Guests reach into this: the inside of the robot's upper compartment, at least 25 litres, for 10 kg of goods.

Datum: the front edges of the two side uprights are the plane y = 3, y rearward; z = 0 is the inside floor, x = 0 the middle.

- Uprights: 324 mm apart inside, M4 threads at x = ±166, z = 22 and 283.
- A shelf below, top at z = −3. Roof plate at z = 329. Rear panel at y = 404, with a 20 mm hole behind the lamp.
- Another compartment's front ends at z = −35.
- A snap-in lamp at the back, for a 12 mm hole in a 3 mm wall, 293 mm above the floor.
- A lift-out tray, 302 mm wide and 32 mm high, lies on the floor and catches spills. Its ears lie against the compartment's front and share the lower two screws.
- The shut door's top lip, z = 323 to 326, has its back at y = −39. The door is thin there: when someone leans on it with 50 N, something must stop it within 5 mm. The door slides down, and another passes as high as z = 248.

It must wipe clean. 2,000 a year.

A seamless tub has no joints to trap dirt, so this is one polypropylene moulding with 3 mm walls. It is 314 by 323 mm at the mouth and 399 mm deep, about 40 litres. The sides lean in by 0.6° so that such a deep tub leaves the mould. For wiping, the long inner corners have radii of 16 mm at the mouth and 12 mm at the back, and the back wall's edges 10 mm.

The same lean lifts the floor toward the back, off the shelf. Three thin runners underneath fill the wedge and carry the load.

A flange 346 mm wide lies on the uprights and takes four screws. It ends 1 mm above the neighbouring compartment's front.

The ceiling runs on 36 mm forward as a brow and stops 3 mm behind the door's lip. A leaning guest pushes the door onto it, and the load goes into the tub. The brow's ends turn down 8 mm, which stiffens them and stays well above the other door.

The model, in FreeCAD:

```python
"""Upper liner. Its ceiling runs on as a brow, which takes a push on the top of the shut door."""

import math
import FreeCAD as App
import Part
from FreeCAD import Vector

BACK = Vector(0, 1, 0)
BOTH = (1, -1)
HALF_W, HALF_D, CORNER = 205, 245, 75
WALL = 3
DRAFT = 0.6
DOOR_RIB_H = 7
CREST_Z = 986
BAY_X, UPRIGHT_T, UPRIGHT_Y = 162, 8, (-193, 32)  # inner face, thickness and edges of the front uprights
UPRIGHT_X = BAY_X + UPRIGHT_T / 2
LINER_W, LINER_DEPTH, LINER_CORNER, LINER_FLANGE = 314, 399, 16, 346
height, below, above = 323, 34, 5  # inside height, and the flange beyond it
LINER_SCREW_IN, LINER_LAMP_DOWN = 40, 30
LINER_Y, BROW_DROP, BROW_GAP = UPRIGHT_Y[0] - WALL, 8, 3  # the liners' mouths; how far the brow's ends turn down, and its room behind the door's lip
TRAY_SCREW_Z = 22


def rounded_rectangle(w, h, r):
    """A wire in the XY plane, centred on the origin."""
    x, y = w / 2, h / 2
    i, j = x - r, y - r
    up = Vector(0, 0, 1)
    return Part.Wire([
        Part.makeLine(Vector(x, -j, 0), Vector(x, j, 0)),
        Part.makeCircle(r, Vector(i, j, 0), up, 0, 90),
        Part.makeLine(Vector(i, y, 0), Vector(-i, y, 0)),
        Part.makeCircle(r, Vector(-i, j, 0), up, 90, 180),
        Part.makeLine(Vector(-x, j, 0), Vector(-x, -j, 0)),
        Part.makeCircle(r, Vector(-i, -j, 0), up, 180, 270),
        Part.makeLine(Vector(-i, -y, 0), Vector(i, -y, 0)),
        Part.makeCircle(r, Vector(i, -j, 0), up, 270, 360),
    ])


def liner_outline(grow, y):
    """The compartment's upright outline at y, grown all round."""
    wire = rounded_rectangle(LINER_W + 2 * grow, height + 2 * grow, LINER_CORNER + grow)
    wire.Placement = App.Placement(Vector(0, y, height / 2), App.Rotation(Vector(1, 0, 0), 90))
    return wire


def liner_body(grow):
    """A compartment's room, grown by a wall. The mouth lies on y = 0, the floor on z = 0."""
    depth = LINER_DEPTH + grow
    shrink = depth * math.tan(math.radians(DRAFT))
    body = Part.makeLoft([liner_outline(grow, 0), liner_outline(grow - shrink, depth)], True, True)
    end_edges = [e for e in body.Edges if e.CenterOfMass.y > depth - 0.01]
    return body.makeFillet(10 + grow, end_edges)


def liner_screws():
    """The lower two hold the tray as well."""
    return [(s * UPRIGHT_X, z) for z in (TRAY_SCREW_Z, height - LINER_SCREW_IN) for s in BOTH]


def liner_tub():
    flange = Part.makeBox(LINER_FLANGE, WALL, below + height + above, Vector(-LINER_FLANGE / 2, 0, -below))
    # runners that lie on the shelf
    runners = [Part.makeBox(2, LINER_DEPTH - 15, 10, Vector(x - 1, 0, -WALL)) for x in (-80, 0, 80)]
    tub = liner_body(WALL).multiFuse([flange] + runners)
    tub = tub.cut(liner_body(0))
    for x, z in liner_screws():
        tub = tub.cut(Part.makeCylinder(2.75, WALL, Vector(x, 0, z), BACK))
    tub = tub.cut(Part.makeCylinder(6, WALL, Vector(0, LINER_DEPTH, height - LINER_LAMP_DOWN), BACK))
    return tub.removeSplitter()


def liner_brow():
    length = HALF_D + LINER_Y
    shrink = length * math.tan(math.radians(DRAFT))
    outer = Part.makeLoft([liner_outline(WALL, 0), liner_outline(WALL - shrink, -length)], True, True)
    inner = Part.makeLoft([liner_outline(0, 0), liner_outline(shrink, -length)], True, True)

    # only the ceiling and its turned-down ends stay
    x, low, high = -HALF_W, height - BROW_DROP, height + 50
    side = Part.makePolygon([
        Vector(x, 0, low),
        Vector(x, -length, low + shrink),
        Vector(x, -length, high),
        Vector(x, 0, high),
        Vector(x, 0, low),
    ])
    ceiling = Part.Face(side).extrude(Vector(2 * HALF_W, 0, 0))

    # the line of the door's rib tops in plan: it nears the wall round both corners
    crest = rounded_rectangle(2 * (HALF_W - WALL), 2 * (HALF_D - WALL), CORNER - WALL)
    crest.translate(Vector(0, DOOR_RIB_H + BROW_GAP - LINER_Y, 0))
    door_room = Part.Face(crest).extrude(Vector(0, 0, CREST_Z))

    return outer.cut(inner).common(ceiling).common(door_room)


result = liner_tub().fuse(liner_brow())
Part.show(result)
```
